This is the lowest member of a 7-inch camera quadcopter frame. It ties four arms, eight deck posts, a nose tray and the controller together. Positions are in mm from the controller's centre, x toward the tail.

- Arm bolts, M3, which also locate the arms: (-59.4, ±51.6), (-65.0, ±29.8), (-50.1, ±31.1), (78.2, ±34), (57.1, ±26.1), (66.8, ±14.6).
- Posts, 5 mm across, each held by an M3 screw from below with its head flush: (-86.4, ±15), (-40.4, ±22.8), (23.6, ±22.8), (79.4, ±12.9).
- Nose tray: 2.2 mm screws from below at (-104, ±15).
- Boards: M3 on 30.5 and 20 mm squares at the centre, and on a 20 mm square at x = 35.
- Each arm pulls up with 112 N at its outer bolt and presses down with 92 N at its inner pair.
- Bare solder joints and antennas are close by.
- Mass: at most 35 g.
- Quantity: 200 a year.

Mass and insulation choose the material. In 3 mm phenolic laminate the plate weighs about 31 g; aluminium of the same outline would weigh about 64 g, conduct and screen the antennas. The laminate is softer, so material stays where load passes: lobes reach 5.7 mm round the outer arm bolts, and rounded ears and shoulders carry the posts.

It is routed from sheet with the underside up, because all eight countersinks are there. Most are 6.7 mm wide. The front pair are 5.5 mm, since the larger size would leave under 0.5 mm to the edge before that edge is chamfered.

Arm bolts get close 3.1 mm holes, because they position the arms; boards and posts get 3.2 mm. The front is a fork whose two prongs support the nose tray with an open gap between them. Round openings and two windows save weight between the bolt groups. The lower outer edge has a 0.3 mm chamfer for hands and straps.

The part in FreeCAD (millimetres):

```python
"""Bottom plate. The keel: a fork for the nose tray, four lobes for the arms, board mounts, ears for the standoffs."""

import math
import FreeCAD as App
import Part
from FreeCAD import Vector

BOTTOM_T = 3
M3_CLEAR = 3.2
BOLT_HOLE = 3.1  # a close fit, so that its three bolts locate each arm like dowels
EDGE_BREAK = 0.3  # round the underside's outline and its round openings, where hands, straps and wires pass
HEAD_D = 6.7  # countersunk head, ISO 10642 size
SMALL_HEAD_D = 5.5  # ISO 14581 size at the front pair, where a larger sink would break the edge
NOSE_POST, HORN_POST, MID_POST, TAIL_POST = (-86.4, 15), (-40.4, 22.8), (23.6, 22.8), (79.4, 12.9)
FRONT_ROOT, FRONT_ANGLE = (-59.4, 51.6), 95
REAR_ROOT, REAR_ANGLE = (78.2, 34), 40
ARM_W = 10.5
BOLT_BACK, BOLT_SPAN = 21.2, 15
ARM_BOLTS = [(0, 0), (-BOLT_BACK, BOLT_SPAN / 2), (-BOLT_BACK, -BOLT_SPAN / 2)]
FLARE_AT = -7.5
FLARE_ANGLE = 25
ROOT_END = -25.5
LOBE_R, LOBE_ANGLE, LOBE_FLARE_R = 5.7, 6, 60  # the plate's lobes, one under each arm's root
FLANK_Y, FLANK_R = 28.5, 30  # the plate follows the rear roots' flanks this far in, past the inner bolts
STACK, MINI_STACK = 30.5, 20
REAR_BOARD_X = 35
FRONT_CLAMP_BOARD_X = -55.2
BODY_HALF, WAIST_HALF, WAIST_X, WAIST_MOUTH_X, WAIST_R = 20, 15, 9.4, 12.4, 4
ARMPIT_R, HIP = 12, (37, 22.5, 25)
FORK_X, FORK_HALF, FORK_GAP_HALF, FORK_APEX_X, FORK_R = -108.6, 17.3, 11.8, -76.8, 4
FORK_HOLE, FORK_HOLE_D = (-104, 15), 2.7  # for the two screws of the nose tray
NOSE_EAR_R, MID_EAR_R, TAIL_EAR_R, EAR_BLEND_R = 3.8, 4.6, 4.3, 3
SHOULDER_HALF, SHOULDER_R = 27.8, 5  # round the second pair of standoffs
SHOULDER = [(-36, SHOULDER_HALF, 4.5), (-34.2, BODY_HALF, 4)]
BOTTOM_OPENINGS = [(FRONT_CLAMP_BOARD_X, 20), (-23.8, 20), (0, 15), (REAR_BOARD_X, 15)]  # x, diameter
FORK_OPENING, LOBE_OPENING_AT, OPENING_D = (-78, 8.4), -16.8, 10
HOLLOW_AT, HOLLOW_R = -7.8, 4.5  # the hollow between rear lobe and tail ear, along the arm
BOTTOM_WINDOW = [(-65.2, 13.8, 2), (-47.8, 14.2, 1.5), (-58.2, 26, 2)]
TAIL_NOTCH = [(66.2, 0, 0), (66.2, 10, 7), (76.5, 10, 0), (TAIL_POST[0], TAIL_POST[1], 0)]


def tan(degrees):
    return math.tan(math.radians(degrees))


def sin(degrees):
    return math.sin(math.radians(degrees))


def pair(x, y):
    return [(x, -y), (x, y)]


def square(x, side):
    return [*pair(x - side / 2, side / 2), *pair(x + side / 2, side / 2)]


def both_sides(half):
    """A whole outline from its right half; a corner on the centre line stays only if it is rounded."""
    return [c for c in half if c[1] or c[2]] + [(x, -y, r) for x, y, r in reversed(half) if y]


def on_arm(root, angle, u, v, *rest):
    """A point given along and across an arm, in the frame's coordinates."""
    p = App.Rotation(Vector(0, 0, 1), angle).multVec(Vector(u, v, 0))
    return (root[0] + p.x, root[1] + p.y, *rest)


def flare(u):
    """Half the width of an arm's flared root at u."""
    return ARM_W / 2 + (FLARE_AT - u) * tan(FLARE_ANGLE)


def flank(root, angle, side, y):
    """Where the line of a root's front (1) or rear (-1) flank reaches y."""
    (x0, y0), (x1, y1) = (on_arm(root, angle, u, side * flare(u)) for u in (FLARE_AT, ROOT_END))
    return x0 + (y - y0) * (x1 - x0) / (y1 - y0), y


def lobe(root, angle):
    """The corners of a plate's lobe: its front flank, its round end about the outer bolt, its rear flank."""
    apex = LOBE_R / sin(LOBE_ANGLE)
    u = (flare(0) - apex * tan(LOBE_ANGLE)) / (tan(FLARE_ANGLE) - tan(LOBE_ANGLE))
    return [on_arm(root, angle, *c) for c in ((u, flare(u), LOBE_FLARE_R), (apex, 0, LOBE_R), (u, -flare(u), LOBE_FLARE_R))]


def round_corner(before, corner, after, r):
    """Start, middle and end of the arc that rounds a corner."""
    a, b = (before - corner).normalize(), (after - corner).normalize()
    half_angle = a.getAngle(b) / 2
    reach = r / math.tan(half_angle)
    middle = corner + (a + b).normalize() * (r / math.sin(half_angle) - r)
    return corner + a * reach, middle, corner + b * reach


def blend_ear(outer, inner, ear, side):
    """Start, middle and end of the arc from an edge to the ear it runs into; the outside is left (1) or right (-1)."""
    x, y, r, blend = ear
    post = Vector(x, y, 0)
    along = (inner - outer).normalize()
    out = Vector(-along.y, along.x, 0) * side
    rise = blend - (post - outer).dot(out)
    foot = outer + along * ((post - outer).dot(along) - math.sqrt((r + blend) ** 2 - rise ** 2))
    centre = foot + out * blend
    touch = post + (centre - post) * (r / (r + blend))
    middle = centre + ((foot - centre) + (touch - centre)).normalize() * blend
    return foot, middle, touch


def profile(corners, ears=()):
    """A face with rounded corners and round ears (x, y, radius, blend radius) blended into it.

    With ears, the corners run clockwise, and those without a radius lie inside an ear.
    """
    points = [Vector(x, y, 0) for x, y, r in corners]
    arcs = []
    for i, (x, y, r) in enumerate(corners):
        before, here, after = points[i - 1], points[i], points[(i + 1) % len(points)]
        if r:
            arcs.append(round_corner(before, here, after, r))
            continue
        ear = next(e for e in ears if math.hypot(x - e[0], y - e[1]) < e[2])
        post, ear_r = Vector(ear[0], ear[1], 0), ear[2]
        if (before - post).Length > ear_r:
            entry = blend_ear(before, here, ear, 1)
        if (after - post).Length > ear_r:
            leave = blend_ear(after, here, ear, -1)[::-1]
            top = post + ((entry[2] - post) + (leave[0] - post)).normalize() * ear_r
            arcs += [entry, (entry[2], top, leave[0]), leave]
    edges = []
    for i, arc in enumerate(arcs):
        edges.append(Part.Arc(*arc).toShape())
        end, start = arc[2], arcs[(i + 1) % len(arcs)][0]
        if (start - end).Length > 1e-6:
            edges.append(Part.LineSegment(end, start).toShape())
    return Part.Face(Part.Wire(edges))


def ears(post, radius, blend=EAR_BLEND_R):
    return [(*p, radius, blend) for p in pair(*post)]


def on_tail_ear(angle):
    """Where an edge runs into the round ear of a last standoff."""
    return on_arm(TAIL_POST, angle, TAIL_EAR_R - 0.03, 0, 0)


def bolts(root, angle):
    """The six bolts of a pair of arms."""
    return [p for u, v in ARM_BOLTS for p in pair(*on_arm(root, angle, u, v))]


def mirrored(corners):
    return [(x, -y, r) for x, y, r in corners]


def holes(points, d):
    """Cylinders through the plate's thickness."""
    return [Part.makeCylinder(d / 2, BOTTOM_T, Vector(x, y, 0)) for x, y in points]


FRONT_BOLTS, REAR_BOLTS = bolts(FRONT_ROOT, FRONT_ANGLE), bolts(REAR_ROOT, REAR_ANGLE)
MAIN_POSTS = [*pair(*HORN_POST), *pair(*MID_POST), *pair(*TAIL_POST)]
COUNTERSINKS = [(HEAD_D, MAIN_POSTS), (SMALL_HEAD_D, pair(*NOSE_POST))]
FRONT, REAR = (FRONT_ROOT, FRONT_ANGLE), (REAR_ROOT, REAR_ANGLE)
REAR_FLANK = (*flank(*REAR, 1, FLANK_Y), FLANK_R)

half = [
    (FORK_APEX_X, 0, FORK_R), (FORK_X, FORK_GAP_HALF, 1), (FORK_X, FORK_HALF, 1), (NOSE_POST[0], FORK_HALF, 0),
    (*flank(*FRONT, 1, FORK_HALF), ARMPIT_R), *lobe(*FRONT), (*flank(*FRONT, -1, SHOULDER_HALF), SHOULDER_R), *SHOULDER,
    (-WAIST_MOUTH_X, BODY_HALF, WAIST_R), (-WAIST_X, WAIST_HALF, WAIST_R), (WAIST_X, WAIST_HALF, WAIST_R), (WAIST_MOUTH_X, BODY_HALF, WAIST_R),
    (MID_POST[0], BODY_HALF, 0), (MID_POST[0], HIP[1], 0), HIP, REAR_FLANK,
    *lobe(*REAR)[:2], on_arm(*REAR, HOLLOW_AT, HOLLOW_AT * tan(LOBE_ANGLE) - LOBE_R, HOLLOW_R), on_tail_ear(30), *reversed(TAIL_NOTCH)]
outline = profile(both_sides(half), [*ears(NOSE_POST, NOSE_EAR_R), *ears(MID_POST, MID_EAR_R, 2.5), *ears(TAIL_POST, TAIL_EAR_R)])
plate = outline.extrude(Vector(0, 0, BOTTOM_T))

openings = []
for x, d in BOTTOM_OPENINGS:
    openings += holes([(x, 0)], d)
openings += holes([*pair(*FORK_OPENING), *pair(*on_arm(*FRONT, LOBE_OPENING_AT, 0))], OPENING_D)
plate = plate.cut(openings)
plate = plate.makeChamfer(EDGE_BREAK, [e for e in plate.Edges if e.CenterOfMass.z < 0.001])

cuts = [profile(window).extrude(Vector(0, 0, BOTTOM_T)) for window in (BOTTOM_WINDOW, mirrored(BOTTOM_WINDOW))]
cuts += holes([*square(0, STACK), *square(0, MINI_STACK), *square(REAR_BOARD_X, MINI_STACK)], M3_CLEAR)
cuts += holes([*FRONT_BOLTS, *REAR_BOLTS], BOLT_HOLE)
cuts += holes(pair(*FORK_HOLE), FORK_HOLE_D)
for sink, posts in COUNTERSINKS:
    cuts += holes(posts, M3_CLEAR)
    cuts += [Part.makeCone(sink / 2, 0, sink / 2, Vector(x, y, 0)) for x, y in posts]

result = plate.cut(cuts)
Part.show(result)
```
